On the tail of a motor shaft, a feedback rotor must sit 7 mm behind the rear bearing, and this piece keeps it there. With the bearing's rear face as datum, the shaft measures 8.005 there and tapers to 7.96 within the first 0.5 mm. An M6 nut at 3 N m clamps the rotor, this piece and the bearing's inner ring together.

The inner ring is about 12 mm across; the seal beyond it must not be touched. A fixed wall with a 17 mm bore surrounds the piece, which turns at up to 4,500 rpm. 1,200 are needed in a year.

The nut presses with about 3 N m / (0.2 x 6 mm) = 2.5 kN, and all of it goes through this ring. At 11.5 outside and 8 inside, its end faces keep 35 mm² after the chamfers, so they see about 71 MPa, which free-cutting steel bears without creeping. A ring of more than 12 would start to reach the bearing's seal; this one stays on the inner ring and clears the wall by 2.75 all round.

The length is the 7 mm asked for. The bore is reamed to 8, a slip fit on the 7.96 tail. Chamfers of 0.3 at both ends let it pass the taper beside the bearing and sit flat, whichever way round it goes on. It is turned and parted from bar.

The model, in build123d:

```python
"""Resolver spacer."""

import math
from build123d import *

LEAD_IN = 0.3  # chamfer on all four edges
FLANGE_T = 7
HOUSING_L = 131
REAR_AT = FLANGE_T + HOUSING_L
REAR_BEARING = (8, 22, 7)  # 608
REAR_BEARING_FROM = 2
WAVE_FROM = REAR_BEARING_FROM + REAR_BEARING[2]
RESOLVER_FROM = 16
SPACER_AT, RESOLVER_AT = REAR_AT + WAVE_FROM, REAR_AT + RESOLVER_FROM
SPACER_D, SPACER_L = 11.5, RESOLVER_AT - SPACER_AT


def chamfered(corners):
    """The points (diameter, z) of a turned outline; a third number breaks that corner."""
    points = []
    for k, (d, z, *size) in enumerate(corners):
        if not size:
            points.append((d, z))
            continue
        for other in (corners[k - 1], corners[(k + 1) % len(corners)]):
            share = size[0] / math.hypot((other[0] - d) / 2, other[1] - z)
            points.append((d + (other[0] - d) * share, z + (other[1] - z) * share))
    return points


def half_section(corners):
    """A turned outline as a face, to be revolved about z."""
    return Face(Wire.make_polygon([(d / 2, 0, z) for d, z in chamfered(corners)]))


def ring_section(outside, bore, start, end, edge=0):
    size = (edge,) if edge else ()
    return half_section([(bore, start, *size), (outside, start, *size), (outside, end, *size), (bore, end, *size)])


with BuildPart() as spacer:
    revolve(ring_section(SPACER_D, REAR_BEARING[0], 0, SPACER_L, LEAD_IN), Axis.Z)

result = spacer.part
```
